In the bow of an underwater vehicle a lamp sits at the bottom of a pocket in a foam nose block, and one part must hold the lamp, bring its cable and pull the block of about 30 kg back against a bulkhead. An M10 screw through the bulkhead and an M8 screw through the vehicle's side plate help to hold the block. The bulkhead is 25 mm thick with an M20 x 1.5 thread through it; the foam in front is 315 mm thick with a 22 mm hole; the lamp has the same thread, 22 mm deep, in its back. The cable is fast to the lamp, and the plug on its other end is 12 mm across and has to pass back to behind the bulkhead. It all stands in sea water, and 48 are needed a year.

One tube can do all three jobs. It is 316 stainless, 20 mm outside and 14 mm inside, so the 12 mm plug passes, and it slips through the foam with 1 mm to spare all round.

The length is 358 mm: 25 in the bulkhead, 315 through the foam and 18 in the lamp. Each end has 30 mm of M20 x 1.5 thread. Both run on past their mating parts, so the lamp meets the foam before its thread ends, and tightening it clamps the block to the bulkhead.

Under the thread about 2 mm of wall remain, some 105 mm² of steel. The stem lies level, so the block's weight of 300 N acts across it. Were the stem's clamp to carry all of that by friction, at 0.2, it would have to pull with 1500 N, which puts only 14 MPa on the steel. Ends are chamfered 1.3 mm to start the threads, and the lathe does all the work from stock tube.

CAD program (FreeCAD, mm):

```python
"""Lamp stem. Carries a lamp and its lead, and draws a nose quarter against the bow bulkhead"""

import FreeCAD as App
import Part
from FreeCAD import Vector

PLATE = 25
BOW_Y = 3262.5
LAMP_Y = 3590
STEM_D = 20
STEM_BORE = 14
STEM_THREAD = 18

r, back = STEM_D / 2, BOW_Y - PLATE / 2 - LAMP_Y
length = STEM_THREAD - back

stem = Part.makeCylinder(r, length, Vector(0, 0, back))
stem = stem.makeChamfer(1.3, [e for e in stem.Edges if isinstance(e.Curve, Part.Circle)])
stem = stem.cut(Part.makeCylinder(STEM_BORE / 2, length + 2, Vector(0, 0, back - 1)))

result = stem
Part.show(result)
```
